- Front of a 150 mm high drawer; carries the pull and the latch's pivots.
- Datum: drawer's middle x = 0, cabinet face y = 0 and inwards, opening's lower edge z = 0.
- Side walls at x = ±296. Other fronts adjoin at z = 0 and 150.
- The drawer box is spot welded to its back: 565 mm wide, z 6 to 145. Slides start at y = 24.
- Pull: 4 mm rivets at x = ±245, z = 111, through front and box.
- Latch: a bar in front of the drawer with a 2.5 mm arm at each side, x = ±287.9 to 290.4, running back past the front. The arms reach down to z = 132 and need a rest there.
- The arms turn on 5.5 mm shoulder screws at y = 14, z = 140. In a 2 g stop each screw pulls rearwards with 461 N.
- Six per bench, 9,000 a year.

At 9,000 a year a blanking and forming tool pays, so I press the front from 1.2 mm DC01 and powder coat it after it is welded to the box. It is 584 x 147 mm, which leaves 1.5 mm to the edge of the opening above and below.

Flanges 12 mm deep stiffen the top and bottom, and fit past the drawer box. The side flanges are 22 mm deep, just short of the slides.

The latch shapes the upper corners. They are notched down to z = 132, so the arms can pass back and rest on the edge. Beside each notch the side flange rises as a 16 mm ear with a 5.9 mm hole for the shoulder screw. The 461 N pull acts 8 mm above the ear's root, which gives about 72 MPa in bending, and the hole's edge sees 70 MPa.

The rivet holes are 5 mm, to leave room for the coat.

The model, in CadQuery:

```python
"""Deep front. Here z = 0 is 75 mm above the opening's lower edge."""

import cadquery as cq

T = 1.2
RAIL_LIP = 12
CELL = 75
GAP = 1.5
FRONT_W = 584
FRONT_D = 22
SLIDE_Z = 27.5
PULL_Z = 72
PULL_RIVETS = (-245, 245)
PULL_HOLE_Z = 36
FRONT_HOLE = 5
LATCH_T = 2.5
LATCH_Y = 14
LATCH_Z = SLIDE_Z + CELL / 2
ARM_X = FRONT_W / 2 - T - 0.4
ARM_LOW = -8
SHOULDER_D = 5.5
PLAY = 0.4


def block(width, depth, y, low, high, folds, radius):
    """Block from y to depth and from low to high, with its front edges along the folds rounded."""
    return (
        cq.Workplane("XY", origin=(0, y, low))
        .box(width, depth - y, high - low, centered=(True, False, False))
        .edges(f"|{folds} and <Y")
        .fillet(radius)
    )


cells = 2

low, high, notch, rest = GAP - (cells - 1) * CELL, CELL - GAP, ARM_X - LATCH_T - GAP, LATCH_Z + ARM_LOW

# Front sheet with the top and bottom lips
rails = block(2 * notch, RAIL_LIP, 0, low, high, "X", 2 * T).cut(
    block(2 * notch, RAIL_LIP, T, low + T, high - T, "X", T)
)

# Front sheet with the side flanges
sides = block(FRONT_W, FRONT_D, 0, low + 3 * T, rest, "Z", 2 * T).cut(
    block(FRONT_W - 2 * T, FRONT_D, T, low + 3 * T, rest, "Z", T)
)

# Ears on the side flanges, for the latch's pivots
arms = (
    cq.Workplane("XY", origin=(0, LATCH_Y, LATCH_Z))
    .rarray(FRONT_W - T, 1, 2, 1)
    .box(T, 2 * (FRONT_D - LATCH_Y), -2 * ARM_LOW)
)

latch_holes = (
    cq.Workplane("YZ", origin=(0, LATCH_Y, LATCH_Z))
    .circle((SHOULDER_D + PLAY) / 2)
    .extrude(FRONT_W / 2, both=True)
)

pull_holes = (
    cq.Workplane("XZ", origin=(0, 0, PULL_Z - PULL_HOLE_Z))
    .pushPoints([(x, 0) for x in PULL_RIVETS])
    .circle(FRONT_HOLE / 2)
    .extrude(2 * T, both=True)
)

result = rails.union(sides).union(arms).cut(latch_holes).cut(pull_holes)
```
